This link guides the seat of a self-folding wheelchair, so that the seat stays nearly level while it rises; it swings through about 63 degrees and carries up to 3.7 kN along its length, in either direction. Its pivots are 267 mm apart, in a gap of 10 mm between the frame's plate, 8 mm thick, on the outboard side and the seat's lug on the inboard side, and a bush flange 1 mm thick lies on each of those two faces. At the frame end it holds a sleeve of 13.98 mm diameter fast, 3 mm deep in its outboard face, with an M8 screw through it; at the seat end it takes a pressed bush, 16 mm outside and 8 mm long overall. The chair works outdoors, and 4,000 links are needed each year.

A straight link with load along it can be a flat plate. The gap less two flanges leaves 8 mm, so I laser-cut it from 8 mm S355 and powder coat it.

At the seat end a 16 mm hole is reamed for the bush. The eye there is 23 mm across, which leaves 2 × 3.5 × 8 = 56 mm² beside the hole, or 66 MPa. At the frame end a milled seat, 14 mm across and 3 mm deep, takes the sleeve's shear, and an 8.5 mm hole lets the screw through, which then only clamps.

Between the eyes the plate narrows to 18 mm. The sleeve's load acts about 8 mm off the plate's middle; this 30 N m and the pull give the waist 180 MPa. Pushed endwise, an 18 × 8 mm strip of this length buckles at about 22 kN, six times the load. Large radii lead from the eyes into the waist.

The part in build123d (millimetres):

```python
"""Follower."""

import math
from collections import namedtuple
from build123d import *

Bore = namedtuple("Bore", "at along d depth kind blind", defaults=("drill", False))  # kind: drill, sink, ream or tap
DOWN = (0, 0, -1)
PITCH = {3: 0.5, 4: 0.7, 5: 0.8, 6: 1.0, 8: 1.25, 10: 1.5}  # ISO metric coarse
ORIGIN = (0, 0)
FOLLOWER_L = 267
FOLLOWER_T = 8
FOLLOWER_PIN_D, FOLLOWER_SUNK = 14, 3  # the followers' sleeves stand in seats, which take their 3.7 kN of shear


def circles_of(corners, inset=0.0, least=0.6):
    """The corner circles of an anticlockwise outline (x, y, radius) whose sides are moved in by inset; hollow corners get a negative radius."""
    points, out = [Vector(c[0], c[1]) for c in corners], []
    for k, corner in enumerate(corners):
        a, b = (points[k] - points[k - 1]).normalized(), (points[(k + 1) % len(points)] - points[k]).normalized()
        turn = math.copysign(1, a.cross(b).Z)
        radius = turn * max(corner[2] - turn * inset, least) if len(corner) > 2 else 0
        centre = points[k] + Vector(-a.Y - b.Y, a.X + b.X) * ((inset + radius) / (1 + a.dot(b)))
        out.append((centre.X, centre.Y, radius))
    return out


def belt(circles, z=0.0):
    """The wire that runs anticlockwise round circles (x, y, radius), and behind those with a negative radius."""
    normals = [math.atan2(b[1] - a[1], b[0] - a[0]) - math.acos((a[2] - b[2]) / math.dist(a[:2], b[:2])) for a, b in zip(circles, circles[1:] + circles[:1])]
    on = lambda c, t: Vector(c[0] + c[2] * math.cos(t), c[1] + c[2] * math.sin(t), z)
    edges = []
    for k, c in enumerate(circles):
        sweep = (normals[k] - normals[k - 1]) % math.tau - (math.tau if c[2] < 0 else 0)
        if c[2]:
            edges.append(Edge.make_three_point_arc(on(c, normals[k - 1]), on(c, normals[k - 1] + sweep / 2), on(c, normals[k])))
        edges.append(Edge.make_line(on(c, normals[k]), on(circles[(k + 1) % len(circles)], normals[k])))
    return Wire(edges)


class Round(list):
    """An outline given by its circles (x, y, radius) instead of its corners."""


def wire(corners, inset=0.0, z=0.0):
    return belt([(x, y, r - inset) for x, y, r in corners] if isinstance(corners, Round) else circles_of(corners, inset), z)


def outline(corners, inset=0.0):
    return Face(wire(corners, inset))


def rod(d, start, along, length):
    return Solid.make_cylinder(d / 2, length, Plane(start, z_dir=along))


def drill(bores):
    """Cuts holes in the part that is being built; threads are plain, and a blind one is drilled three pitches deeper."""
    for b in bores:
        start = Vector(b.at) - Vector(b.along) * 0.01
        add(rod(b.d, start, b.along, b.depth + 0.01), mode=Mode.SUBTRACT)
        if b.kind == "sink":
            add(Solid.make_cone(b.d + 0.01, 0, b.d + 0.01, Plane(start, z_dir=b.along)), mode=Mode.SUBTRACT)
        if b.kind == "tap" and b.blind:
            add(rod(b.d - PITCH[b.d], start, b.along, b.depth + 3 * PITCH[b.d]), mode=Mode.SUBTRACT)


def through(at, d, t, kind="drill"):
    return Bore((*at, t), DOWN, d, t, kind)


FOLLOWER = Round([(0, 0, 11.5), (40, -50, -41), (FOLLOWER_L - 40, -50, -41), (FOLLOWER_L, 0, 11.5), (FOLLOWER_L - 40, 50, -41), (40, 50, -41)])
FOLLOWER_BORES = [through(ORIGIN, 8.5, FOLLOWER_T), through((FOLLOWER_L, 0), 16, FOLLOWER_T, "ream")]
FOLLOWER_SEAT = Bore((0, 0, FOLLOWER_T), DOWN, FOLLOWER_PIN_D, FOLLOWER_SUNK)
blank = False
corners = FOLLOWER
t = FOLLOWER_T
holes = ()
bores = [] if blank else [*FOLLOWER_BORES, FOLLOWER_SEAT]

with BuildPart() as plate:
    with BuildSketch():
        add(outline(corners))
        for x, y, d in holes:
            with Locations((x, y)):
                Circle(d / 2, mode=Mode.SUBTRACT)
    extrude(amount=t)
    drill(bores)

result = plate.part
```
